A tool trolley consists of three drawer cabinets bolted side by side. This is the right-hand wall of a cabinet that has a neighbour on that side. Measure x inward from its outer face, y back from the cabinet's front, z up from its underside.

- The cabinet is 330 deep and 655 mm high. The outer face must lie flat on the next cabinet.
- M8 joining bolts: y 47 and 283, z 16.5 and 623.5. Each lower one pulls with 530 N.
- Bottom (z 0) and top (surface at z 640) bring 36 mm flanges against the inside. The back panel's rear face is at y 329.2.
- The top's front rail lies at y 0.8, from z 587 up; cover its end.
- Drawer fronts end at x 41.3 and slides at x 41, between z 47 and 587.
- Tools must not roll off the top, and hands rest on the wall's upper edge.
- Indoor workshop, oil and damp.
- 4,000 a year.

One piece can be wall, front post and rim at once, so I fold it from 0.76 mm DC01. At 4,000 a year it is cut by laser and bent on the press brake, then powder coated after welding.

The post is 38 mm wide, which leaves the drawer fronts 3.3 mm and keeps clear of the slides. A 10 mm return stiffens it along the opening. Above the opening the post widens into an ear that reaches 54 mm in, laps the end of the top's rail and tapers to a point at the upper corner. A 15 mm rear flange takes the back's spot welds.

The wall rises 15 mm above the top to keep tools on. That edge is hemmed for the hands, and the hem turns inward so that the outer face stays flat against the next cabinet. Four 9 mm holes take the M8 bolts. The sheet is thin for 530 N a bolt, so the lower bolts rely on separate backing inside.

The model, in CadQuery:

```python
"""Inner side right. Here x runs outward from the cabinet's middle, so the outer face lies at x 307.5; y and z are as in the brief."""

import cadquery as cq

SHEET = 0.76
BEND_R = 1  # inside radius
HEM = 8
RELIEF = 2.5
RETURN = 10
LAP = 15
WIDTH, DEPTH, HEIGHT = 615, 330, 655
POST, EAR_W, EAR_DROP = 38, 54, 24
SILL, LINTEL, TRAY = 47, 587, 640
HALF = WIDTH / 2
INSIDE, JAMB = HALF - SHEET, HALF - POST
BOLT_YS, BOLT_Z = (47, DEPTH - 47), 16.5  # joining bolts
M8_HOLE = 9
OUTER_R = BEND_R + SHEET


def hem(t, gap, x, z, length=HEM):
    """Section of an edge folded back on itself: the crest on z, the first leg from x."""
    r = t + gap / 2
    return (
        cq.Workplane("XZ", origin=(0, DEPTH / 2, 0))
        .moveTo(x, z - length)
        .lineTo(x, z - r)
        .threePointArc((x + r, z), (x + 2 * r, z - r))
        .lineTo(x + 2 * r, z - length)
        .lineTo(x + 2 * r - t, z - length)
        .lineTo(x + 2 * r - t, z - r)
        .threePointArc((x + r, z - t), (x + t, z - r))
        .lineTo(x + t, z - length)
        .close()
    )


side = (
    cq.Workplane("XY")
    .moveTo(HALF - EAR_W, 0)
    .lineTo(HALF - OUTER_R, 0)
    .tangentArcPoint((HALF, OUTER_R), relative=False)
    .lineTo(HALF, DEPTH - OUTER_R)
    .tangentArcPoint((HALF - OUTER_R, DEPTH), relative=False)
    .lineTo(HALF - LAP, DEPTH)
    .lineTo(HALF - LAP, DEPTH - SHEET)
    .lineTo(HALF - OUTER_R, DEPTH - SHEET)
    .tangentArcPoint((INSIDE, DEPTH - OUTER_R), relative=False)
    .lineTo(INSIDE, OUTER_R)
    .tangentArcPoint((HALF - OUTER_R, SHEET), relative=False)
    .lineTo(HALF - EAR_W, SHEET)
    .close()
    .extrude(HEIGHT - 1.5)
)

# the post ends in a pointed ear that laps the top's front rail
ear = (
    cq.Workplane("XZ")
    .polyline([
        (0, 0), (JAMB + RELIEF, 0), (JAMB + RELIEF, LINTEL + RELIEF),
        (HALF - EAR_W, HEIGHT - EAR_DROP), (HALF, HEIGHT), (0, HEIGHT),
    ])
    .close()
    .extrude(-SHEET)
)
side = side.cut(ear)

# return along the opening
jamb = (
    cq.Workplane("XY", origin=(0, 0, SILL + 1))
    .moveTo(JAMB, RETURN)
    .lineTo(JAMB, OUTER_R)
    .tangentArcPoint((JAMB + OUTER_R, 0), relative=False)
    .lineTo(JAMB + LAP, 0)
    .lineTo(JAMB + LAP, SHEET)
    .lineTo(JAMB + OUTER_R, SHEET)
    .tangentArcPoint((JAMB + SHEET, OUTER_R), relative=False)
    .lineTo(JAMB + SHEET, RETURN)
    .close()
    .extrude(LINTEL - SILL - 2)
)
side = side.union(jamb)

# rim, hemmed inward where two cabinets touch
rim = hem(SHEET, SHEET, INSIDE - 2 * SHEET, HEIGHT).extrude(DEPTH / 2 - RELIEF - SHEET, both=True)
side = side.union(rim)

bolt_holes = (
    cq.Workplane("YZ", origin=(HALF, 0, 0))
    .pushPoints([(y, z) for y in BOLT_YS for z in (BOLT_Z, TRAY - BOLT_Z)])
    .circle(M8_HOLE / 2)
    .extrude(-SHEET)
)
result = side.cut(bolt_holes)
```
